A floating steel cam and the thin ball bearing round it must not creep off the end of their shaft, and must never be clamped either. Design the end stop.

With z = 0 at the cam's front face and plus away from it, the shaft's 12 mm nose ends at z 1.2 and has an M5 thread in its end. The cam has a 12.4 mm bore and moves up to 0.2 mm sideways. It needs 0.2 mm of end float. The bearing's inner ring, flush with the cam, reaches from 45 to about 47 mm diameter; its outer ring begins at about 58 mm and must not be touched. Screw heads on another turning part stand at z 12.

Cam and shaft turn together at up to 7,300 rpm, in grease. One per gearhead, 800 gearheads a year.

The end float must not depend on how hard the screw is tightened, so the washer seats on the nose itself. Its recess is 1 mm deep, which puts the thrust face at z 0.2 and leaves the cam exactly its 0.2 mm.

The recess is 12.03 mm across and centres the washer on the nose. The outside is 47 mm: enough to catch the bearing's inner ring, and about 5 mm short of the outer ring. At 3 mm thick, with a 5 mm screw head on it, the stack ends at z 8.2, clear of the screws opposite.

The cam only shuffles against this face by its float, and phosphor bronze suits that slow rubbing on steel. The washer is turned from bar with the thrust face out, so face and recess are cut together; then it is parted off and faced.

The model, in CadQuery:

```python
"""Cam washer. Here z = 0 is its thrust face, which sits 0.2 mm in front of the cam's face, at the brief's z 0.2."""

import cadquery as cq

BREAK = 0.3  # broken edges
RUNNING = 0.03  # play of a sliding fit
CLEARANCE = {4: 4.5, 5: 5.5}
NOSE_D = 12
CAM_FLANGE_D = 47
WASHER_T, WASHER_RECESS_L = 3, 1  # it seats on the nose, and keeps cam and wave bearing without clamping them
CAM_SCREW_D = 5

washer = (
    cq.Workplane("XY")
    .circle(CAM_FLANGE_D / 2)
    .extrude(WASHER_T)
    .edges("%CIRCLE")
    .chamfer(BREAK)
    .faces("<Z")
    .workplane()
    .cboreHole(CLEARANCE[CAM_SCREW_D], NOSE_D + RUNNING, WASHER_RECESS_L)
    .faces("<Z")
    .edges(cq.selectors.RadiusNthSelector(0))
    .chamfer(BREAK)
)

result = washer
```
